An insulating epoxy plug is screwed in to 75 N m with an ordinary socket wrench, and this metal piece at its back takes the wrench. It is also the test point: a voltage detector touches it, and in service a conductive rubber cap earths it.

Take the plug's flat back as datum. The epoxy is 53 mm across there. A live metal body, 34 across, ends 19.5 mm inside the back; keep at least 6 mm of epoxy in front of it, and no sharp edges facing it, for 125 kV impulse. The casting mould closes on your part at the back and has to keep resin off everything outside.

The cap has a pocket 26.5 mm across that reaches 11 mm out. Its bead, 22 mm across, lies between 1.5 and 2.5 mm from the back. Both should be stretched by about 1 mm, and the bead must hold the cap on. Make it for 60,000 plugs a year.

Torque goes in at a hexagon and out into epoxy, so the piece is a disc with a hexagon on a waist. It is C360 brass, turned from bar, with hexagon and flutes milled.

The disc is 38 mm across and 10 thick, which leaves 9.5 mm of epoxy to the live body. The edge on that side is rounded at 3 mm and stays a whole circle. Eight flutes, 4 mm deep, start behind it and run 7 mm to the back. Each takes 75 / (8 × 0.017) = 550 N, about 20 MPa on the epoxy. As they are blind, they also stop the disc from pulling out. The back is flat, so the mould's lid can seat on it.

Outside, a waist of 23 mm by 2.5 takes the cap's bead. The hexagon is 24 mm across flats, 8.5 high, with its corners turned to 27.5 mm; these fill the pocket and hold the bead behind them.

CAD program (CadQuery, mm):

```python
"""Outer insert. Blind flutes key the disc in the epoxy against torque and pull; its rim stays whole and round toward the live insert.

Z = 0 is the disc's face toward the live insert; the plug's back is at Z = 10 (DISC_T), and +Z points out of the plug.
"""

import math

import cadquery as cq

DISC_D, DISC_T, DISC_ROUND = 38, 10, 3
FLUTES, FLUTE_D, FLUTE_DEPTH = 8, 16, 4
FLUTE_AT = (DISC_D + FLUTE_D) / 2 - FLUTE_DEPTH
WAIST_D, WAIST_LENGTH, HEX_AF, HEX_D, HEX_HEIGHT, HEX_CHAMFER = 23, 2.5, 24, 27.5, 8.5, 0.5
HEX_TOP = DISC_T + WAIST_LENGTH + HEX_HEIGHT

under = DISC_T + WAIST_LENGTH
body = (
    cq.Workplane("XZ")
    .moveTo(0, 0)
    .lineTo(DISC_D / 2 - DISC_ROUND, 0)
    .tangentArcPoint((DISC_D / 2, DISC_ROUND), relative=False)
    .lineTo(DISC_D / 2, DISC_T)
    .lineTo(WAIST_D / 2, DISC_T)
    .lineTo(WAIST_D / 2, under)
    .lineTo(HEX_D / 2, under)
    .lineTo(HEX_D / 2, HEX_TOP - HEX_CHAMFER)
    .lineTo(HEX_AF / 2, HEX_TOP)
    .lineTo(0, HEX_TOP)
    .close()
    .revolve(360, (0, 0), (0, 1))
)
around_hex = (
    cq.Workplane("XY")
    .workplane(offset=under)
    .circle(DISC_D / 2)
    .polygon(6, HEX_AF / math.cos(math.pi / 6))
    .extrude(HEX_HEIGHT)
)
flutes = (
    cq.Workplane("XY")
    .workplane(offset=DISC_ROUND)
    .polarArray(FLUTE_AT, 0, 360, FLUTES)
    .circle(FLUTE_D / 2)
    .extrude(DISC_T)
)

result = body.cut(around_hex).cut(flutes)
```
